- Job: carries a welding robot's stand on a concrete floor and spreads its load to the anchors.
- Datum: centre of the underside.
- Floor: four M16 anchor studs at (±260, ±260) mm, standing 40 mm out of the concrete. Each takes a 3 mm washer and a 14.8 mm nut.
- Above: a square steel column, centred, 380 mm outside with 6 mm walls. It is closed at the top, and its inside must vent during welding.
- Load: overturning moment up to 4 kN m in any direction, from the arm's swings.
- The robot must not rock visibly, so stiffness counts more than strength.
- Indoor workshop, with spatter and wet floors; people handle the part by its edges.
- 1,000 a year.

The worst direction is across the corners. There the moment pulls one anchor with 4,000 / (0.52 × √2) = 5.4 kN, about 99 mm outside the column's corner. A flat S235 plate does this; it is laser-cut and welded to the column, then painted with it.

At 15 mm thick, the section across the corner is 297 mm wide and sees about 48 MPa. The corner bends about 0.12 mm. A 10 mm plate would bend over three times as much. With washer and nut, 15 mm also leaves 7 mm of stud showing.

The plate is 590 mm square, which leaves 35 mm outside the anchor centres. The 20 mm holes allow for anchors set slightly off. A 60 mm hole in the middle vents the column.

The outer edges have 0.4 mm chamfers for the hands and the paint. Four 9 mm holes at (±160, ±160) hold the plate down while these are cut, and the column then hides them.

The model, in CadQuery:

```python
"""Pedestal foot."""

import cadquery as cq

EDGE_BREAK = 0.4
CLEAR = {3: 3.4, 4: 4.5, 5: 5.5, 6: 6.6, 8: 9, 10: 11, 16: 18}
FOOT_W, FOOT_T, ANCHOR_SPAN = 590, 15, 520

foot = (
    cq.Workplane("XY")
    .box(FOOT_W, FOOT_W, FOOT_T, centered=(True, True, False))
    .edges("|Z")
    .fillet(15)
    .faces("|Z")
    .edges()
    .chamfer(EDGE_BREAK)
)
foot = (
    foot.faces(">Z")
    .workplane()
    .rect(ANCHOR_SPAN, ANCHOR_SPAN, forConstruction=True)
    .vertices()
    .hole(CLEAR[16] + 2)
)
foot = foot.faces(">Z").workplane().hole(60)  # vent
foot = (
    foot.faces(">Z")
    .workplane()
    .rect(320, 320, forConstruction=True)  # inside the column
    .vertices()
    .hole(CLEAR[8])
)

result = foot
```
